- Sweeps chips from a ball track ahead of the balls, at one corner of a slide's carriage.
- Datum: the line of ball centres; x toward the track's wall, y up.
- Track: an arch that fits a 4 mm ball, with a gutter at its apex 1.4 mm wide and reaching x 3.2.
- It lies on the end face of a plastic cap spanning x -10.4 to -0.5 and y ±9.5.
- Two bosses of 5.5 mm diameter stand 1.2 mm off that face at x -5.5, y ±6.3. A steel plate is screwed down onto them and clamps this piece.
- It slides at up to 150 mm/s in grease, with dry chips and dust.
- Four per slide, 4,000 a year.

Nitrile resists grease, and a flat shape can be cut from sheet with a die, so no mould is needed. The die's edge must be milled from solid, to ±0.05 mm: a bent steel rule holds only about ±0.25 mm, more than the 0.15 mm by which the lip presses, and can't be bent cleanly round a tongue 1.4 mm wide.

The sheet is 1.5 mm thick. The plate stops on the 1.2 mm bosses and squeezes the rubber by 0.3 mm, a fifth, however hard the screws are tightened.

The body follows the cap's outline. Its lip is a 4.3 mm circle on the ball line, 0.15 mm larger in radius than the ball, so it presses on the arch. A tongue 1.4 mm wide reaches 3.2 mm, to the end of the gutter.

The boss openings are 5.5 mm wide, to sit on the bosses without play. As closed holes they would leave only 0.45 mm of rubber at the upper and lower edges, so they run out as open slots. At 5.8 mm wide they would have 0.15 mm of play round the bosses, as much as the lip's press, and a piece clamped off centre would barely touch one flank of the arch.

The part in CadQuery (millimetres):

```python
"""Wiper. Its lip presses into the base's track, and its two slots sit on the cap's bosses.

Origin: on the cap's end face, 3.5 inward of the line of ball centres, which is at x = TURN_R; z points away from the cap.
"""

import math
import cadquery as cq

WIRE_WAY_W, WIRE_WAY_REACH = 1.4, 3.2  # the gutter at the track's apex: its width, and its reach from the line of ball centres
TURN_R = 3.5
CAP_IN = -6.9
CAP_OUT = 3
CAP_H = 19
CAP_HOLES = [(-2, -6.3), (-2, 6.3)]
WIPER_T = 1.5
WIPER_SLOT = 5.5  # the bosses' diameter: without play, they centre the lip in the track
WIPER_LIP_D = 4.3
CAP_R = 1


def cap_outline():
    """Shared by a return cap, its wiper and the wiper's plate."""
    return (
        cq.Sketch()
        .push([((CAP_IN + CAP_OUT) / 2, 0)])
        .rect(CAP_OUT - CAP_IN, CAP_H)
        .reset()
        .vertices()
        .fillet(CAP_R)
    )


lip = cq.Workplane("XY").center(TURN_R, 0).circle(WIPER_LIP_D / 2).extrude(WIPER_T)
tongue = cq.Workplane("XY").center(TURN_R, 0).slot2D(2 * WIRE_WAY_REACH, WIRE_WAY_W).extrude(WIPER_T)
slots = (
    cq.Workplane("XY")
    .pushPoints([(x, math.copysign(CAP_H / 2, y)) for x, y in CAP_HOLES])
    .slot2D(CAP_H - 2 * CAP_HOLES[1][1] + WIPER_SLOT, WIPER_SLOT, 90)
    .extrude(WIPER_T)
)

wiper = (
    cq.Workplane("XY")
    .placeSketch(cap_outline())
    .extrude(WIPER_T)
    .union(lip)
    .union(tongue)
    .cut(slots)
)

result = wiper
```
